- Magnetises one pole of a stepper motor's stator.
- It sits on an insulated pole 3.5 mm wide and 12.3 mm long, between two cheeks 3.8 mm apart.
- Sideways it may reach 3.9 mm from the pole's centre line, but a winding needle must still pass beside the last layer, which takes 1.1 mm with that layer not yet laid.
- Current 0.65 A, standing for hours. At least 40 ampere-turns, and no more than 0.5 W of heat when cold.
- The wire arrives from a channel at the outer cheek and must leave at the inner one, on its way to the next pole.
- Insulation class B, 130 °C.
- 400,000 a year.

Forty ampere-turns at 0.65 A need 62 turns. Five layers of 13, with the turn out, give 66, or 43 ampere-turns. An odd number of layers is also what brings the wire from the outer cheek to the inner one.

The wire is 0.236 mm enamelled copper at a pitch of 0.27 mm. Thirteen turns and the step to the next layer take 3.76 of the 3.8 mm. The coil ends 3.08 mm from the pole's centre line, so 0.8 mm stays free, and the needle has its 1.1 mm before the last layer goes on.

A mean turn is about 35 mm, so the coil holds 2.3 m of wire: 0.9 Ω, or 0.38 W.

It is needle-wound on the pole, because the pole's broad toothed end lets no finished coil slip on. Turns lie level; the wire steps to the next turn at one end of the pole and to the next layer at the other.

CAD program (build123d, mm):

```python
"""Stator coil."""

import functools
from build123d import *

STACK_L = 11
POLE_W = 2.2
LINER_PLAY = 0.05
LINER_T = 0.6
LINER = LINER_PLAY + LINER_T
WIRE_D, WIRE_PITCH = 0.25, 0.27  # 0.236 copper, 0.267 at most over its class 155 enamel; drawn at the nearest stock size
LAYERS, LAYER_TURNS = 5, 13  # with the turn out, 66 a pole


def winding():
    """A coil's wire from start to finish, layer by layer up and down the pole: the corners of its path, and the radius at each.
    The turns lie level; the wire steps to the next turn across one end of the pole, and to the next layer across the other.
    It starts in the channel behind the coil, and finishes at the inner cheek."""
    radius, z = LINER + WIRE_D / 2, WIRE_D / 2
    x, y = STACK_L / 2 + radius, POLE_W / 2 + radius
    corners, radii = [(-x, y, z - WIRE_PITCH), (-x, -y, z)], [radius]
    for layer in range(LAYERS):
        radius, step = LINER + WIRE_D / 2 + layer * WIRE_PITCH, WIRE_PITCH * (-1) ** layer
        x, y = STACK_L / 2 + radius, POLE_W / 2 + radius
        for turn in range(LAYER_TURNS):
            climb = WIRE_PITCH if layer and not turn else 0
            corners += [(x, -y + climb, z), (x, y, z), (-x, y, z), (-x, -y, z + step)]
            radii += [radius] * 4
            z += step
    return [Vector(p) for p in [*corners, (x, -y, z), (x, y, z), (-STACK_L / 2, y, z)]], radii + [radius] * 2


@functools.cache
def make_stator_coil():
    """The winding of one pole, one unbroken wire: z along the pole toward the bore, x along the stack."""
    corners, radii = winding()
    at, path = corners[0], []
    for before, corner, after, radius in zip(corners, corners[1:], corners[2:], radii):
        ahead, onward = (corner - before).normalized(), (after - corner).normalized()
        path += [Line(at, corner - ahead * radius), TangentArc(corner - ahead * radius, corner + onward * radius, tangent=ahead)]
        at = corner + onward * radius
    path = Wire(path + [Line(at, corners[-1])])
    with BuildPart() as coil:
        with BuildSketch(Plane(corners[0], z_dir=corners[1] - corners[0])):
            Circle(WIRE_D / 2)
        sweep(path=path, clean=False)
    return coil.part


result = make_stator_coil()
```
